This bracket holds the tipping pin that ends a packing robot's swing. All heights are from the pad on the base that it stands on. The pin is 24 thick, stands upright from 4 below the pad to 76 above it, over a pocket in the base, and turns on a 10 mm axle, a hardened pull-out pin 45 long, at a height of 8; the axle points at the robot's column. The pin must tip 30° to either side and then meet a firm end. A lug on the turning body passes over at 63 and pushes the pin's top; in a crash it does so with about 50 kN. The pad has two M12 threads, 60 to each side of the pin and 18 nearer the column. A rubber ring round the pin, 5 thick, rests on the axle. Rain and wash water reach it all. We need 300 a year.

The crash load calls for a tough metal, and the shape is a thick plate with a raised collar, so I sand cast it in ductile iron.

The collar is 30 high, well below the lug. At 30° the pin should lie against the slot's upper edge, so half the slot's length is 22 × tan 30° + 12 / cos 30° = 26.6. The slot is 28 wide, which leaves 2 on each side of the pin.

The plate is 14.5 thick, 13 under the screw heads, and 152 wide. Tipping about its far edge loads the far M12 with 50 × 63 / 136 = 23 kN, which a 10.9 screw holds. The sideways push of 50 kN is more than the two screws' grip of about 18 kN, so the plate slides until they bear in their 13.5 holes. Each then takes 25 kN in shear, of the 42 kN that it can.

The axle hole is reamed to 9.98 from the front, for a press fit, and ends blind. It is the weak spot. The tipped pin levers over the slot's edge, and both the lug and the edge press square to its sides. Measured along the pin from the axle, the edge bears at (22 + 12 × sin 30°) / cos 30° = 32.3 and the lug at (55 − 12 × sin 30°) / cos 30° = 56.6, which is 24.3 further. The lug presses with 50 / cos 30° = 57.7 kN, and that puts 57.7 × 24.3 / 32.3 = 43 kN on the axle. Its shorter end takes 22.6 kN of that on 7 mm of iron: about 320 MPa, which is near the yield point of ductile iron. The holes may stretch in the worst crash, so they need a test.

The model, in build123d:

```python
"""Stop bracket. The origin is on the axis that the robot turns about, level with the pad; the pin stands 228 from it, along +x."""

from collections import namedtuple
from math import asin, atan2, cos, hypot, pi, radians, sin, tan
from build123d import *

STOP_R = 228
STOP_PLATE = 13
STOCK = 3  # usual on machined faces of castings; this one has 2, and 1.5 under the screw heads
LEAD_IN = 0.8
Eye = namedtuple("Eye", "u v r")


def heading(a, b):
    return atan2(b.v - a.v, b.u - a.u) - asin((b.r - a.r) / hypot(b.u - a.u, b.v - a.v))


def outline(rows, inset=0):
    """A face of lines and tangent arcs, anticlockwise round Eye(u, v, r) circles (hollow if r < 0) and (u, v, r) rounded corners."""
    plain = [row if isinstance(row, Eye) else Eye(row[0], row[1], 0) for row in rows]
    eyes = []
    for k, row in enumerate(rows):
        if not isinstance(row, Eye):
            come = heading(plain[k - 1], plain[k])
            bend = (heading(plain[k], plain[(k + 1) % len(rows)]) - come + pi) % (2 * pi) - pi
            r = row[2] if bend > 0 else -row[2]
            row = Eye(row[0] - r * sin(come + bend / 2) / cos(bend / 2), row[1] + r * cos(come + bend / 2) / cos(bend / 2), r)
        eyes.append(Eye(row.u, row.v, row.r - inset))
    rim = lambda eye, t: (eye.u + eye.r * sin(t), eye.v - eye.r * cos(t))
    edges = []
    for k, eye in enumerate(eyes):
        after = eyes[(k + 1) % len(eyes)]
        come, go = heading(eyes[k - 1], eye), heading(eye, after)
        sweep = (go - come) % (2 * pi) if eye.r > 0 else -((come - go) % (2 * pi))
        if eye.r:
            edges.append(Edge.make_three_point_arc(rim(eye, come), rim(eye, come + sweep / 2), rim(eye, go)))
        edges.append(Edge.make_line(rim(eye, go), rim(after, go)))
    return Face(Wire(edges))


def both_sides(rows):
    """The rows of the half with v > 0, and their mirror image."""
    twice = rows[rows[0][1] == 0:len(rows) - (rows[-1][1] == 0)]
    return rows + [Eye(r.u, -r.v, r.r) if isinstance(r, Eye) else (r[0], -r[1], r[2]) for r in twice[::-1]]


def slab(sketch, axis, start, end, draft_angle=0, edge=0):
    """A sketch (x, y along "z"; x, z along "y"; y, z along "x") extruded from start to end with draft, its far edge rounded."""
    plane, way = {"z": (Plane.XY, 1), "y": (Plane.XZ, -1), "x": (Plane.YZ, 1)}[axis]
    with BuildPart() as part:
        extrude(sketch, way * (end - start), dir=(0, 0, 1))
        if draft_angle:
            draft([f for f in part.faces() if abs(f.normal_at().Z) < 0.5], Plane.XY, draft_angle if way * (end - start) > 0 else -draft_angle)
        if edge:
            fillet(part.faces().sort_by(Axis.Z)[-1 if way * (end - start) > 0 else 0].edges(), edge)
    return plane.offset(way * start).location * part.solid()


Hole = namedtuple("Hole", "place d depth kind through pitch beyond sink", defaults=(0, 0, 0))
Seat = namedtuple("Seat", "place steps above cored", defaults=(STOCK + 1, 0))  # steps: (d, depth), or (d, depth, "H7") for a fitted bore
Flat = namedtuple("Flat", "face out above band", defaults=(STOCK + 1, 0))
Groove = namedtuple("Groove", "place bore d width")
Channel = namedtuple("Channel", "place bore width depth")  # a ring groove in a face
Spigot = namedtuple("Spigot", "place d length around", defaults=(20,))
CLEARANCE = {3: 3.4, 4: 4.5, 5: 5.5, 6: 6.6, 8: 9, 10: 11, 12: 13.5}
DRILL_POINT = 140


def drilled(place, d, depth, through=True):
    return Hole(place, d, depth, "drill", through)


def reamed(place, d, depth, through=False):
    return Hole(place, d, depth, "ream", through, 0, 1.5)


def drill_size(hole):
    return round(hole.d - {"drill": 0, "tap": hole.pitch - 0.01, "ream": 0.2}[hole.kind], 1)


def flat_at(sketch, axis, level, way, above=STOCK + 1, band=0):
    plane = {"z": Plane.XY.offset(level), "y": Plane.XZ.offset(-level)}[axis]
    return Flat(plane * sketch, Vector(0, way, 0) if axis == "y" else Vector(0, 0, way), above, band)


def removed(cut):
    """The metal that a feature takes away."""
    if isinstance(cut, Flat):
        return Solid.extrude(cut.face, cut.out * cut.above)
    if isinstance(cut, Groove):
        return cut.place * Solid.make_cylinder(cut.d / 2, cut.width)
    if isinstance(cut, Channel):
        r = cut.bore / 2
        rows = [(r, 1), (r + cut.width, 1), (r + cut.width, -cut.depth), (r, -cut.depth)]
    elif isinstance(cut, Spigot):
        r = cut.d / 2
        rows = [(r - LEAD_IN - 1, 1), (r + cut.around, 1), (r + cut.around, -cut.length), (r, -cut.length), (r, -LEAD_IN)]
    elif isinstance(cut, Hole):
        r, core, end, mouth = cut.d / 2, drill_size(cut) / 2, cut.depth + cut.beyond, cut.sink / 2
        rows = [(0, 2), *([(mouth, 2), (mouth, 0), (r, r - mouth)] if mouth else [(r, 2)]), (r, -cut.depth - cut.through)]
        rows += [(0, -cut.depth - 1)] if cut.through else [(core, -cut.depth), (core, -end), (0, -end - core / tan(radians(DRILL_POINT / 2)))]
    else:
        rows, top = [(0, cut.above)], 0
        for d, depth, *fit in cut.steps:
            r, lead = d / 2, LEAD_IN * bool(fit)
            rows += [(r + lead, rows[-1][1]), *([(r + lead, -top), (r, -top - lead)] if fit else []), (r, -depth)]
            top = depth
        rows.append((0, -top))
    return cut.place * Solid.revolve(Face(Wire.make_polygon([(r, 0, z) for r, z in dict.fromkeys(rows)])), 360, Axis.Z)


def machine(cuts):
    """Cuts features from the part in hand: faces, then seats, spigots, grooves and holes."""
    for kind in (Flat, Seat, Spigot, Groove, Channel, Hole):
        if tools := [removed(cut) for cut in cuts if isinstance(cut, kind)]:
            add(tools, mode=Mode.SUBTRACT)


def spots(place, points):
    return [place * Pos(*point) for point in points]


STOP_SCREWS = [(STOP_R - 18, side * 60) for side in (1, -1)]
STOP_D, STOP_TOP = 24, 30
STOP_TILT = 30
STOP_AXLE_AT = 8
STOP_REAMER = 9.98


def stop_oval(half, r):
    return [Eye(STOP_R, side * (half - r), r) for side in (-1, 1)]


STOP_SLOT = stop_oval((STOP_TOP - STOP_AXLE_AT) * tan(radians(STOP_TILT)) + STOP_D / 2 / cos(radians(STOP_TILT)), 14)
STOP_PLAN = both_sides([(STOP_R + 30, 26, 10), (STOP_R + 2, 76, 8), (STOP_R - 34, 76, 8)])
STOP_AXLE_HOLE = reamed(Pos(STOP_PLAN[0][0], 0, STOP_AXLE_AT) * Rot(0, 90, 0), STOP_REAMER, 51)._replace(beyond=0)
STOP_CUTS = [flat_at(outline(STOP_PLAN, -26), "z", 0, -1, 2.5), flat_at(outline(stop_oval(50, 34)), "z", STOP_TOP, 1, 2.5), flat_at(outline(STOP_SLOT), "z", -1, 1, STOP_TOP + 1.5),
             *[cut for p in spots(Pos(0, 0, STOP_PLATE), STOP_SCREWS) for cut in (Seat(p, [(22, 0)], 2), drilled(p, CLEARANCE[12], STOP_PLATE))], STOP_AXLE_HOLE]


def stop_casting():
    with BuildPart() as part:
        add(slab(outline(STOP_PLAN), "z", -2, STOP_PLATE + 1.5, 2, 2))
        add([slab(outline(stop_oval(42, 27)), "z", STOP_PLATE, 21, 3, 3), slab(outline(stop_oval(37, 21)), "z", STOP_PLATE, STOP_TOP + 2, 3)])
    return part.solid()


with BuildPart() as part:
    add(stop_casting())
    machine(STOP_CUTS)

result = part.part
```
